- The right side, looking forward, of the yoke that carries a tilting camera drum under a drone. It hangs from a turning bridge.
- Datum: the drum's centre; x outward along the tilt axis, y aft, z up. Angles run from aft through up.
- The drum is 50 in radius and ends at x = 25. A 6 mm pin on it stands out to x = 29, at radius 25. It is at 180° with the camera level, and must swing freely from 160° to 280° but be stopped within 15° beyond.
- Bearing 10 x 19 x 5, inner face at x = 27. Its hollow axle ends at x = 33.
- A 1.2 mm lead leaves the axle and goes up at x = 31, y = 0 into a channel in the bridge's underside.
- The bridge's underside is at z = 52, with holes for 2.9 screws at x = 31, y = ±10.
- Above z = 34, stay within 56 of the vertical axis.
- Loads: 10 N on the bearing at landing, 0.07 N m against the stops.
- 120 a year, outdoors.

The cheek completes the drum's ball, so air meets one smooth shape: a cap of 50 in radius and 1.6 thick that starts at x = 26, 1 mm from the drum.

Powder-printed PA12 allows the hollow cap, the boss inside and the neck in one piece. Printing alone isn't true enough for a bearing, so the seat is bored to 19.1 afterwards and the ring bonded in. A wall of 3 surrounds it, ample for 10 N.

Behind the bearing a 16 mm pocket and a slot open upward for the lead. It goes on through a 7 mm hole in the neck. The neck is 30 wide and has two pilots of 2.3, 9 deep, for the bridge's screws.

Two ribs, 2.5 thick, stop the pin. They stand at 140° and 300°. Pin and rib touch 9.8° before their centres meet, so each stop is 10° past the free travel. At radius 25 the motor's 0.07 N m presses with only 2.8 N.

The part in CadQuery (millimetres):

```python
"""Bearing cheek, about the drum's centre. It lies on the -x side: outward, the brief's x, is -x here."""

import cadquery as cq

PILOT_29 = 2.3
LEAD_IN = 0.5
BALL_R = 50
BALL_WALL = 1.6
DRUM_HALF = 25
BALL_GAP = 1
LID_T = 2
BRIDGE_Z = 52
BRIDGE_R = 40
BRIDGE_SCREW = (31, 10)
TILT_BEARING = (10, 19, 5)
TILT_STOPS = (140, 300)

AXLE_STEP = LID_T + 2
BEARING_X, BEARING_SEAT = DRUM_HALF - LID_T + AXLE_STEP, TILT_BEARING[1] + 0.1  # the 6800 bearing is bonded in


def cheek(s, boss_x, boss_r):
    """A cap of the ball with a neck up to the bridge, and a boss inside that starts at boss_x."""
    neck = (
        cq.Workplane("XY", origin=(0, 0, BRIDGE_Z))
        .circle(BRIDGE_R - 1)
        .extrude(-30)
        .intersect(cq.Workplane("XY").box(2 * BALL_R, 30, 4 * BALL_R))
    )
    side = (
        cq.Workplane("YZ", origin=(s * (DRUM_HALF + BALL_GAP), 0, 0))
        .rect(4 * BALL_R, 4 * BALL_R)
        .extrude(s * BALL_R)
    )
    boss = cq.Workplane("YZ", origin=(s * boss_x, 0, 0)).circle(boss_r).extrude(s * BALL_R)
    hollow = cq.Workplane("XY").sphere(BALL_R - BALL_WALL).cut(boss)

    bridge = cq.Workplane("XY", origin=(s * BRIDGE_SCREW[0], 0, BRIDGE_Z))
    leads = bridge.circle(3.5).extrude(-22)  # for the leads
    screws = (
        cq.Workplane("XY", origin=(s * BRIDGE_SCREW[0], 0, BRIDGE_Z))
        .pushPoints([(0, -BRIDGE_SCREW[1]), (0, BRIDGE_SCREW[1])])
        .circle(PILOT_29 / 2)
        .extrude(-9)
    )
    return (
        cq.Workplane("XY")
        .sphere(BALL_R)
        .union(neck)
        .intersect(side)
        .cut(hollow)
        .cut(leads)
        .cut(screws)
    )


outside, width = TILT_BEARING[1:]
cap = cheek(-1, BEARING_X, outside / 2 + 3)

# two ribs for the tilt stop
for angle in TILT_STOPS:
    rib = (
        cq.Workplane("XY")
        .box(BALL_R, BALL_R, 2.5, centered=(False, False, True))
        .translate((-BEARING_X - BALL_R, outside / 2 + 2, 0))
        .rotate((0, 0, 0), (1, 0, 0), angle)
        .intersect(cq.Workplane("XY").sphere(BALL_R - BALL_WALL / 2))
    )
    cap = cap.union(rib)

seat_r, mouth_r, bore_r = BEARING_SEAT / 2, outside / 2 + LEAD_IN, outside / 2 - 1.5
bore = (
    cq.Workplane("XY")
    .polyline(
        [
            (-BEARING_X, 0),
            (-BEARING_X, mouth_r),
            (-BEARING_X - (mouth_r - seat_r), seat_r),
            (-BEARING_X - width, seat_r),
            (-BEARING_X - width, bore_r),
            (-BEARING_X - 19, bore_r),
            (-BEARING_X - 19, 0),
        ]
    )
    .close()
    .revolve(360, (0, 0), (1, 0))
)
lead_slot = (
    cq.Workplane("XY", origin=(-BEARING_X - width - 8, 0, 0))
    .rect(10, 6)
    .extrude(16)  # the camera's lead leaves upward
)

result = cap.cut(bore).cut(lead_slot)
```
